Please design the arm of a dividing head's hand crank. It carries the index pin's barrel at one end and the grip at the other, and must set the pin over any hole circle from 47 to 89 mm radius.

Datum: the crank's axis. The shaft ends in a 40 mm shoulder with a round-ended tongue on it, 36 mm long overall, 19.9 mm wide and 13 mm high, which turns the arm. An M16 nut with a 30 mm washer clamps the arm onto the shoulder. The barrel screws in by an M20 x 1.5 thread, the grip by M10.

The table's face is 125 mm below the axis, and nothing may touch it at any setting. The hand gives up to 95 N, and wants the longest lever that fits. Coolant splashes it. 400 a year.

The arm slides on its tongue, so one slot covers all circles. It is 20 mm wide and 89.5 mm long; less the 36 mm tongue, that is 53.5 mm of travel. The pin moves from 46.5 to 100 mm radius, more than asked at both ends.

Hand loads are small, so a mild steel block, milled and painted, is enough. The arm is 14 mm thick, 1 mm more than the tongue's height. The washer therefore clamps the arm and not the tongue. At 38 mm wide, it keeps 9 mm beside the slot.

The grip sits 143 mm from the pin. Its lever is 96 mm at the smallest circle but only 54 mm at the largest. The table allows little more: at the ends of the slot the arm's tips reach 116 and 119 mm from the axis, inside the 125 mm. Both ends are rounded for the hand.

The model, in CadQuery:

```python
"""Crank bar, drawn with the pin at 54 mm radius.

The z axis is the crank's axis; the shoulder's face is at z = 255.
"""

import cadquery as cq

FIRST_CIRCLE = 54
BAR_BACK, BAR_FRONT, BAR_W, BAR_TAIL, GRIP_X = 255, 269, 38, -108, -89
BAR_SLOT = (-64, 25.5, 20)
GRIP_TAP = 10  # diameter
BARREL_THREAD = 20  # diameter

thickness = BAR_FRONT - BAR_BACK
length = FIRST_CIRCLE + BAR_W / 2 - BAR_TAIL

bar = (
    cq.Workplane("XY", origin=(0, 0, BAR_BACK))
    .pushPoints([(BAR_TAIL, 0)])
    .box(length, BAR_W, thickness, centered=(False, True, False))
    .edges("|Z").edges(">X").fillet(18)
    .edges("|Z").edges("<X").fillet(10)
)

# slot, barrel thread and grip tap, all through the bar
bar = (
    bar.pushPoints([(sum(BAR_SLOT[:2]) / 2, 0)])
    .slot2D(BAR_SLOT[1] - BAR_SLOT[0], BAR_SLOT[2])
    .pushPoints([(FIRST_CIRCLE, 0)])
    .circle(BARREL_THREAD / 2)
    .pushPoints([(GRIP_X, 0)])
    .circle(GRIP_TAP / 2)
    .cutBlind(thickness)
)

result = bar
```
